- One of two equal supports under the ends of a disc sander's table; it lets the table tilt about its top edge and be clamped.
- Datum: the tilt axis, where it crosses the flat end face of the fixed housing.
- Table: underside 25 mm below the axis, with M6 threads 12 mm deep, 35 mm to each side and 7.5 mm out from the end face.
- Clamp rail, fixed: a tongue from 58.05 to 64.95 mm radius and 60° long reaches in to 16.5 mm from the end face. A pressing land, 20 mm from the end face, covers 65 to 74 mm radius. The rail's M10 stud crosses 77.5 mm from the axis, which leaves the slide less than 72.5 mm radius.
- Relative to the slide's middle, the tongue's centre moves up to 33° each way.
- Clamping force 960 N; torque 14.5 Nm per slide.
- An angle scale, 11 mm wide at 50.5 mm radius, must face outward.
- 2,000 a year.

The slide is a disc segment of 71 mm radius and 20 mm thickness, cut off flat at the table's underside. The rail presses its rim against the housing, so both faces rub: 2 x 0.15 x 960 x 0.068 = 19.6 Nm, above the 14.5 Nm required.

The track is 58 to 65 mm in radius and 4 mm deep. It leaves the tongue 0.05 mm at each side and 0.5 mm at the floor, so the force goes through the rim. Below the table the track spans 66° to each side of the middle. The tongue needs 33 + 30 = 63°, so it never leaves the track.

A flat ring inside the track takes the scale. Two M6 screws go up through 17 mm of metal from sunk seats.

A356 aluminium is cast flat, which leaves a simple pattern. The table seat, both faces, field and track are milled; seat and track set the height of the table's edge at the tilt axis. The 6.6 mm screw holes let the table shift 0.3 mm each way, which changes the gap at the disc, so its edge is lined up with the axis before the screws are tightened.

CAD program (OpenSCAD, mm):

```openscad
// Table slide.

$fn = 96;
eps = 0.01;

// Thread diameter, pitch
PITCH = [[2.5, 0.45], [3, 0.5], [4, 0.7], [5, 0.8], [6, 1], [8, 1.25], [10, 1.5], [16, 1.5]];

TABLE_H = 25;
DISC_SCALE = [50.5, -135, -45, 7];  // radius, start, end, margin
SLIDE_R = 71;
SLIDE_T = 20;
SLIDE_FN = 360;
TRACK_R = [58, 65];
TRACK_H = 4;
SLIDE_BOLT = [35, 7.5];
SLIDE_SEAT_Z = -42;
FIELD_R = 43;
FIELD_H = 3;

function polar(r, angle) = [r * cos(angle), r * sin(angle)];

function scale_ends(start, end, margin) = [start - margin, end + margin];

// A tapped hole along +Y from the origin, with its core drilled two pitches deeper.
module tap(d, depth) {
    pitch = lookup(d, PITCH);
    r = d / 2 - pitch / 2;
    core_depth = depth + 2 * pitch;
    rotate([-90, 0, 0])
        rotate_extrude()
            polygon([
                [0, -eps], [d / 2, -eps], [d / 2, depth],
                [r, depth], [r, core_depth], [0, core_depth + 0.6 * r]
            ]);
}

// A 2D shape, sunk into the front
module sink(depth) {
    translate([0, -SLIDE_T - eps, 0])
        rotate([-90, 0, 0])
            linear_extrude(depth + eps)
                children();
}

module slide() {
    difference() {
        // The disc, cut off below the table
        translate([0, -SLIDE_T, 0])
            rotate([-90, 0, 0])
                cylinder(h = SLIDE_T, r1 = SLIDE_R - 0.5, r2 = SLIDE_R, $fn = SLIDE_FN);
        translate([-1.5 * SLIDE_R, -1.5 * SLIDE_T, -TABLE_H])
            cube([3 * SLIDE_R, 2 * SLIDE_T, 2 * SLIDE_R]);

        // Track and field, sunk into the front
        sink(TRACK_H)
            difference() {
                circle(r = TRACK_R[1], $fn = SLIDE_FN);
                circle(r = TRACK_R[0], $fn = SLIDE_FN);
            }
        sink(FIELD_H)
            circle(r = FIELD_R, $fn = SLIDE_FN);

        // Bolt holes, with their seats spotfaced from below
        for (i = [-1, 1])
            translate([i * SLIDE_BOLT[0], -SLIDE_BOLT[1], SLIDE_SEAT_Z]) {
                translate([0, 0, -26])
                    cylinder(h = 26, d = 11);
                translate([0, 0, -2])
                    cylinder(h = 21, d = 6.6);
            }

        // Tapped holes for the scale
        for (angle = scale_ends(DISC_SCALE[1], DISC_SCALE[2], DISC_SCALE[3])) {
            p = polar(DISC_SCALE[0], angle);
            translate([p[0], -SLIDE_T, p[1]])
                tap(2.5, 5.5);
        }
    }
}

slide();
```
